Lid for a toy's two-cell battery case; two cases per robot, 40,000 lids a year. Toy rules apply: it opens only with a tool, and the fastener must stay on the lid.

Datum: middle of the case's underside, x lengthwise. The case is 69 × 34 mm with its side rims at z 13.5. Its end walls rise to z 17.15 and close the ends. The long outside edges have a 4 mm radius; the upright corners are square.

At x 31.7 a lip 9 mm wide faces the cells. Its underside is at z 15.95, and the room beneath it runs 1.3 mm in from the lip's face, is 6 mm wide and is open down through the floor. At x −27, y 0 there is an M2 threaded insert, 3 mm deep, top at z 11.3. It lies between two contact plates 6 mm apart, whose solder tabs reach z 16.8.

The cells reach z 16.4. The lid must hold them, 46 g, when the robot is knocked or dropped, and come off without prising.

One screw and one hook hold the lid. The hook is 5 mm wide and slides 1.2 mm under the lip; the screw stops it sliding back. To open it, the child loosens the screw, slides the lid and lifts it.

The lid is an ABS moulding with 1.2 mm walls, shaped as an arched trough. Its ends are open, because the case's own end walls fill them, and that also lets a mould slide free the hook. The inside is at z 17.3, 0.9 mm above the cells and 0.5 mm above the solder tabs.

The screw is an M2 × 7 with thread on its last 3 mm and a 1.5 mm neck. The thread is wound once through a 1.7 mm hole, which then keeps it captive. Below, a 4.6 mm sleeve reaches down to the insert and takes the clamping force. Its bore hides the loosened thread 0.2 mm clear of the insert, so the lid can slide. The head sits in a 2.8 mm deep well.

CAD program (build123d, mm):

```python
"""Case lid."""

from build123d import *

lead_in = 0.3
draft_angle, shut_angle = 0.6, 3.5  # of walls, and of the lid's two open ends
small_head_bore = 3.4
case_l, case_w, case_h, case_corner, case_wall, case_seam = 69, 34, 18.5, 4, 1.2, 13.5
lid_screw_x, lid_seat = -27, 2.8
lid_thread_l = 3
lid_hole_d, lid_sleeve_d, lid_sleeve_bore = 1.7, 4.6, 2.4
insert_top = case_h - lid_seat - case_wall - lid_thread_l - 0.2  # the loosened screw clears it, so that the lid can slide
hook_x, hook_half, hook_slide = 31.7, 2.5, 1.3  # the lid's hook slides under a lip of the case
gable_top = case_h - case_wall - 0.15
lip_under = gable_top - case_wall
hook_top = lip_under - 0.15


def drafted(outline, z0, z1, taper=draft_angle, mode=Mode.ADD, blend=0):
    """Extrudes an outline from z0 to z1, up or down; its sides lean in by the draft on the way. blend rounds the narrow end's rim."""
    bodies = [Solid.extrude(face.moved(Location((0, 0, z0))), (0, 0, z1 - z0)) for face in outline.faces()]
    if taper:
        foot = Plane((0, 0, z0), z_dir=(0, 0, z1 - z0))
        bodies = [body.draft([f for f in body.faces() if abs(f.normal_at().Z) < 0.5], foot, taper) for body in bodies]
    if blend:
        bodies = [body.fillet(blend, body.edges().group_by(Axis.Z)[-((z1 - z0) * taper > 0)]) for body in bodies]
    add(bodies, mode=mode)


def oblong(x0, x1, y0, y1, r=0):
    with BuildSketch() as outline:
        with Locations(((x0 + x1) / 2, (y0 + y1) / 2)):
            Rectangle(abs(x1 - x0), abs(y1 - y0))
        if r:
            fillet(outline.vertices(), r)
    return outline.sketch


def slab(x0, x1, y0, y1, z0, z1, r=0, taper=draft_angle, mode=Mode.ADD, blend=0):
    """A drafted block, or pocket, with its full size at z0."""
    drafted(oblong(x0, x1, y0, y1, r), z0, z1, taper, mode, blend)


def boss(places, d, z0, z1, taper=draft_angle, mode=Mode.ADD):
    """Drafted round bosses, or cored holes, of diameter d at z0."""
    with BuildSketch() as outline:
        with Locations(*places):
            Circle(d / 2)
    drafted(outline.sketch, z0, z1, taper, mode)


def bore(places, d, z0, z1):
    boss(places, d, z0, z1, 0, Mode.SUBTRACT)


def case_bar(inset, x0, x1, mode=Mode.ADD):
    """The case's round-cornered section from x0 to x1."""
    section = oblong(inset - case_w / 2, case_w / 2 - inset, inset, case_h - inset, case_corner - inset)
    extrude(Plane.YZ.offset(x0) * section, x1 - x0, mode=mode)


def lid_form():
    with BuildPart() as form:
        case_bar(0, -case_l / 2, case_l / 2)
        slab(-case_l / 2, case_l / 2, -case_w, case_w, case_seam, case_h + 1, taper=shut_angle, mode=Mode.INTERSECT)
        bore([(lid_screw_x, 0)], small_head_bore, case_h, case_h - lid_seat)
    return form.part


under = case_h - case_wall
with BuildPart() as part:
    add(lid_form())
    case_bar(case_wall, -case_l / 2, case_l / 2, Mode.SUBTRACT)
    boss([(lid_screw_x, 0)], 5.5, under, under - lid_seat)
    bore([(lid_screw_x, 0)], small_head_bore, case_h, case_h - lid_seat)
    boss([(lid_screw_x, 0)], lid_sleeve_d, under - lid_seat, insert_top)
    boss([(lid_screw_x, 0)], lid_sleeve_bore, insert_top, under - lid_seat, mode=Mode.SUBTRACT)
    bore([(lid_screw_x, 0)], lid_hole_d, case_h, case_seam)
    with BuildSketch(Plane.XZ):
        back, toe, sole = hook_x - 1.4, hook_x + hook_slide - 0.1, hook_top - 1.3
        Polygon((back - 0.1, under), (back, sole), (toe - 0.05, sole), (toe, hook_top - lead_in), (toe - 0.6, hook_top), (hook_x, hook_top), (hook_x, under), align=None)
    extrude(amount=hook_half, both=True)

result = part.part
```
